In a servo motor's winding, one conductor has to join the four coils of a phase to their supply lead, and 5,000 motors are built a year. It lies in a round plastic groove of 40.4 mm mean radius, 1.2 mm wide and 3.5 mm deep, with the star point's groove 3.6 mm inside it and another phase's 3.6 mm outside. Angles run counter-clockwise seen from the rear: the coil tails, 1 mm enamelled wire, arrive from outside over the groove walls at 84, 174, 264 and 354°, and the 2.5 mm² lead at 106°. It carries 14 A continuously and 41 A in bursts at around 100 °C, the joints must survive vibration without solder, and the bracket's ribs are 10.5 mm above the groove's floor.

A strip on edge fits the narrow groove, so I stamp the profile flat from 1 mm copper and roll it into an open hoop. It is 3 mm high, which puts it 0.5 mm below the groove's walls. Its 3 mm² carries 14 A at 4.7 A/mm².

Each wire gets a fork that rises to 7.5 mm. The slot's floor is at 5.5 mm, 2 mm above the walls, so a tail can cross the other grooves, and welding tongs can close the two 1.5 mm prongs on it. The bracket is still 3 mm away.

Slots are 1.2 mm wide for the coil wire and 2.2 mm for the lead. The lead's fork comes first at 106°, and the last coil's lies 338° further round. The hoop can therefore stay open, with a gap of about 7 mm between its ends.

The part in build123d (millimetres):

```python
"""U ring. The lead's fork, at 106 degrees in the motor, lies on +x here; z = 0 is the groove's floor, and +z points to the rear."""

from math import degrees, radians
from build123d import *

TEETH = 12
STAR_R = 36.8
BUS_PITCH = 3.6
BUS_T = 1
BUS_H = 3
BUS_END = 2
FORK_H, FORK_DEPTH, PRONG_W, FORK_ANGLE, COIL_SLOT, LEAD_SLOT = 7.5, 2, 1.5, 6, 1.2, 2.2
LEAD_FORKS = {"U": 106, "V": 98, "W": 91}  # degrees
HALF_TOOTH = 180 / TEETH
BUS_R = {name: STAR_R + BUS_PITCH * k for k, name in enumerate(("star", *"UVW"))}
TOOTH_ANGLES = [2 * HALF_TOOTH * k for k in range(TEETH)]
COIL_FORKS = {"star": [a + FORK_ANGLE for a in TOOTH_ANGLES],
              **{phase: [a - FORK_ANGLE for a in TOOTH_ANGLES[k::3]] for k, phase in enumerate("UVW")}}


def bus_forks(name):
    """A ring's forks, as (length round the ring from the first, width of the slot); a phase's ring begins with its lead's."""
    first = LEAD_FORKS.get(name, COIL_FORKS[name][0])
    forks = [(BUS_R[name] * radians((a - first) % 360), COIL_SLOT) for a in COIL_FORKS[name]]
    return sorted(forks + [(0, LEAD_SLOT)] * (name in LEAD_FORKS))


def bus_ends(name):
    forks = bus_forks(name)
    return -forks[0][1] / 2 - PRONG_W - BUS_END, forks[-1][0] + forks[-1][1] / 2 + PRONG_W + BUS_END


name = "U"

r = BUS_R[name]

def stretch(start, end, low, high):
    plane = Plane.XZ.rotated((0, 0, degrees(start / r)))
    with BuildSketch(plane) as section, Locations((r, low)):
        Rectangle(BUS_T, high - low, align=(Align.CENTER, Align.MIN))
    return section.sketch, Axis.Z, degrees((end - start) / r)

with BuildPart() as ring:
    revolve(*stretch(*bus_ends(name), 0, BUS_H))
    for middle, slot in bus_forks(name):
        revolve(*stretch(middle - slot / 2 - PRONG_W, middle + slot / 2 + PRONG_W, BUS_H, FORK_H))
        revolve(*stretch(middle - slot / 2, middle + slot / 2, FORK_H - FORK_DEPTH, FORK_H), mode=Mode.SUBTRACT)

result = ring.part
```
